Each of 300 drones a year needs a carrier for the two 2 mm bullet pins that meet its sliding battery with up to 10 N, in damp and dust. Measured from the floor under the plug's middle, with y 0 at the pack's face and positive toward the pack, the pins lie at x ±1.8, z 12.5, are 11.5 mm long and start at y −5.5; their 1.6 mm leads run back and then up through the deck near y −11, and a foam gasket of 8.4 × 4 × 2 mm must press on the pack round the pins. The carrier floats by 0.3 mm in a fixed sleeve that is 8 mm wide from z 11.8 up to the deck at z 19, has grooves out to x ±5.2 from y −9 to −3.7, is open below from y −7.5 to its mouth and widens to 9.2 mm from y −2.8 to its mouth.

The pins need a firm seat and the stiff leads need room to bend. The plug is therefore an open frame with a solid block only at its front. PA12 insulates, and powder printing makes the shape; the two seats are then drilled to size.

Each pin is bonded 4 mm deep in a 2.1 mm bore, with 1.5 mm of nylon between the poles. A 0.8 mm wall behind the bores has 1.8 mm holes for the leads. The block hangs down to z 10.65, through the sleeve's open floor.

The frame is 7.4 mm wide, for 0.3 mm of float at each side. Its walls are 0.8 mm thick, and it is open above and below. Two ribs, 5 mm long, reach x ±4.9 and pass the plugging force to the sleeve's grooves, so the leads carry none.

The front face at y −1.5 widens to 8.4 mm, the gasket's full width, and the pack squeezes the foam from 2 to 1.5 mm.

The model, in CadQuery:

```python
"""Battery plug. A frame that carries the aircraft's two pins and leaves their leads room to bend; the origin lies on the floor under the plug's middle, at the pack's face."""

import cadquery as cq

BELLY_Z = 19  # underside of the lower deck
WALL = 0.8  # printed walls
GLUE_GAP = 0.05
LEAD_IN = 0.3
PLUG_Z = 12.5
PLUG_FLOAT = 0.3
PLUG_FACE = 1.5
POLES = (-1.8, 1.8)  # minus and plus, on stock 2 mm bullet contacts
PIN_D = 2
PIN_GRIP = 4
LEAD_D = 1.6
PLUG_BACK, PLUG_RIB = -12.7, (4.9, -9, -4)
SLEEVE_BORE = (8, 11.8, 16.9)


def block(x, y, z):
    """A box between three pairs of coordinates."""
    return cq.Workplane(origin=(x[0], y[0], z[0])).box(
        x[1] - x[0], y[1] - y[0], z[1] - z[0], centered=False
    )


(wide, low, _), (rib, *rib_y), r = SLEEVE_BORE, PLUG_RIB, PIN_D / 2 + GLUE_GAP
x = wide / 2 - PLUG_FLOAT
z = (low + PLUG_FLOAT, BELLY_Z - PLUG_FLOAT)
seat = (PLUG_Z - r - WALL, PLUG_Z + r + WALL)
back = -PLUG_FACE - PIN_GRIP - WALL

part = (
    block((-rib, rib), rib_y, z)
    .faces("<Z").edges("|X").chamfer(LEAD_IN)
    .union(block((-x, x), (PLUG_BACK, -PLUG_FACE), z))
    .cut(block((WALL - x, x - WALL), (PLUG_BACK + WALL, -PLUG_FACE - WALL), z))
    .union(block((-x, x), (back, -PLUG_FACE), seat))
    .union(block((-x - 0.5, x + 0.5), (-PLUG_FACE - 1, -PLUG_FACE), seat))
    .union(block((-2, 2), (PLUG_BACK - 0.5, PLUG_BACK), (low + 0.7, low + 2.8)))
)

result = (
    part.faces(">Y").workplane(origin=(0, -PLUG_FACE, PLUG_Z))
    .pushPoints([(pole, 0) for pole in POLES])
    .cboreHole(LEAD_D + 0.2, 2 * r, PIN_GRIP, PIN_GRIP + WALL)
    .faces(">Y").edges("%CIRCLE").chamfer(LEAD_IN)
)
```
